- Job: collect the current of the last two cells in a drone battery and pass it to the black main lead. Up to 50 A.
- Datum: midway between the two cells on their end face; x toward the lead's side, y toward the next row of cells; mm.
- Cells: 21.4 across, centred at x ±11.35. The next row lies at y 22.7 and is at another voltage; keep at least 2 from its cans.
- Lead: 5 across, running away from the end face along the cells, its middle at (18.9, 11.35). It is soldered to this part on the bench, before the part is welded to the cells.
- The battery's side is at x 22.05, and its corner follows the outer cell. Nothing may stick out under the shrink film.
- Added length at the end face: under 0.5.
- Build rate: 2,000 a year.

The lead runs along the cells while the weld face lies across them, so the strip turns a corner. It is stamped from 0.3 mm copper, thin enough to weld and to fit the end face, with one lug bent through 90 degrees.

The lug is 8 mm wide and reaches 7.7 mm along the cells. It stands right beside the lead, its outer face at x 21.75, just inside the battery's side. The lead is soldered along it, so the current spreads over its length and leaves the bend by the shortest way. The bend's section is 8 x 0.3 = 2.4 mm2. Its inner radius equals the strip's thickness.

The flat part is 16 mm wide across both cells. Toward the lug its upper edge slopes up and stays more than 2.5 mm from the next row's cans. Its lower corner is cut back to keep inside the battery's rounded outline.

CAD program (CadQuery, mm):

```python
"""Terminal strip. The pack's negative end. The black lead is lap-soldered along its lug before it is welded on.
z runs from the strip's outer face toward the cells, whose end face is at z 0.3."""

import math
import cadquery as cq

CELL_D = 21.4
CELL_PITCH = 22.7
STRIP_T = 0.3
STRIP_W = 16
STRIP_L = 30
PACK_W = CELL_PITCH + CELL_D
LUG_X, LUG_L = PACK_W / 2 - 0.3, 8  # the negative strip's lug, bent forward beside the black lead

LUG_EDGES = (4.5, 12.5)  # the lug keeps 3 mm from the next row of cells


def terminal_plate():
    """The flat part of the negative strip, from one side of its lug round to the other."""
    x, y = STRIP_L / 2, STRIP_W / 2
    return [(x + 5.2, LUG_EDGES[1], 1), (x - 2, y, 2), (-x, y, 1), (-x, -y, 1), (x + 1, -y, 2), (x + 5, -2, 2), (x + 5, LUG_EDGES[0], 0.5)]


bend = LUG_X - 2 * STRIP_T
corners = terminal_plate()
strip = (
    cq.Workplane("XY")
    .polyline([(bend, LUG_EDGES[1]), *[(x, y) for x, y, r in corners], (bend, LUG_EDGES[0])])
    .close()
    .extrude(STRIP_T)
)
for x, y, r in corners:
    strip = strip.edges("|Z").edges(cq.selectors.NearestToPointSelector((x, y, STRIP_T / 2))).fillet(r)

diagonal = math.sqrt(0.5)
lug = (
    cq.Workplane("XZ", origin=(0, LUG_EDGES[1], 0))
    .moveTo(bend, 0)
    .threePointArc(
        (bend + 2 * STRIP_T * diagonal, 2 * STRIP_T * (1 - diagonal)),
        (LUG_X, 2 * STRIP_T),
    )
    .lineTo(LUG_X, LUG_L)
    .lineTo(LUG_X - STRIP_T, LUG_L)
    .lineTo(LUG_X - STRIP_T, 2 * STRIP_T)
    .threePointArc(
        (bend + STRIP_T * diagonal, STRIP_T * (2 - diagonal)),
        (bend, STRIP_T),
    )
    .close()
    .extrude(LUG_EDGES[1] - LUG_EDGES[0])
)

result = strip.union(lug)
```
